A service hatch in a robot's flat aluminium deck gives access to fuses and must keep out rain and hose water after many openings. The opening is 132 x 104 mm with 12 mm corners; the hatch is a flat 2 mm aluminium sheet, 154 x 126 mm with 6.5 mm corners, held by eight M4 screws at 72 mm and 58 mm from the centre lines, at the corners and the middles of the sides. Their threads go right through the deck and are sealed with threadlocker. Sixty seals a year are wanted between the two, and the sheet must not bow between its screws.

The thin hatch decides the material. Solid rubber pushes back hard enough to bow a 2 mm sheet over the 72 mm between screws, and water then gets in at mid-span. Closed-cell EPDM foam is soft and doesn't soak up water.

The sheet is 2 mm thick. Run down to a gap of 1.3 mm, it is squeezed by 0.7 / 2 = 35%, which leaves some reserve for an uneven gap.

The ring fills the 11 mm land between opening and hatch edge. Its eight 4.5 mm holes leave 3.75 mm of foam on the opening's side, so the seal runs unbroken inside the screws. It can't stop water that follows a screw's thread down through the deck; only the threadlocker does, so every screw gets fresh threadlocker each time the hatch is closed. It is cut by laser in one piece, without corner joints and without a die.

CAD program (FreeCAD, mm):

```python
"""Hatch gasket."""

import FreeCAD as App
import Part
from FreeCAD import Vector

HATCH = (132, 104)
HATCH_RIM = 11
GASKET_FREE = 2
CLEAR = {2: 2.4, 2.5: 2.9, 3: 3.4, 4: 4.5, 5: 5.5, 6: 6.6, 8: 9}


def grid(us, vs):
    return [(u, v) for u in us for v in vs]


HATCH_SCREWS = [p for p in grid((-72, 0, 72), (-58, 0, 58)) if any(p)]


def clear(places, m, depth):
    """Clearance holes for M screws."""
    return [Part.makeCylinder(CLEAR[m] / 2, depth, Vector(x, y, 0)) for x, y in places]


def hatch_outline(grow=0):
    length, width = HATCH[0] + 2 * grow, HATCH[1] + 2 * grow
    block = Part.makeBox(length, width, GASKET_FREE, Vector(-length / 2, -width / 2, 0))
    corners = [e for e in block.Edges if abs(e.CenterOfMass.z - GASKET_FREE / 2) < 1e-6]
    return block.makeFillet(12 - grow / 2, corners)


gasket = hatch_outline(HATCH_RIM).cut(hatch_outline())
gasket = gasket.cut(clear(HATCH_SCREWS, 4, GASKET_FREE))

result = gasket
Part.show(result)
```
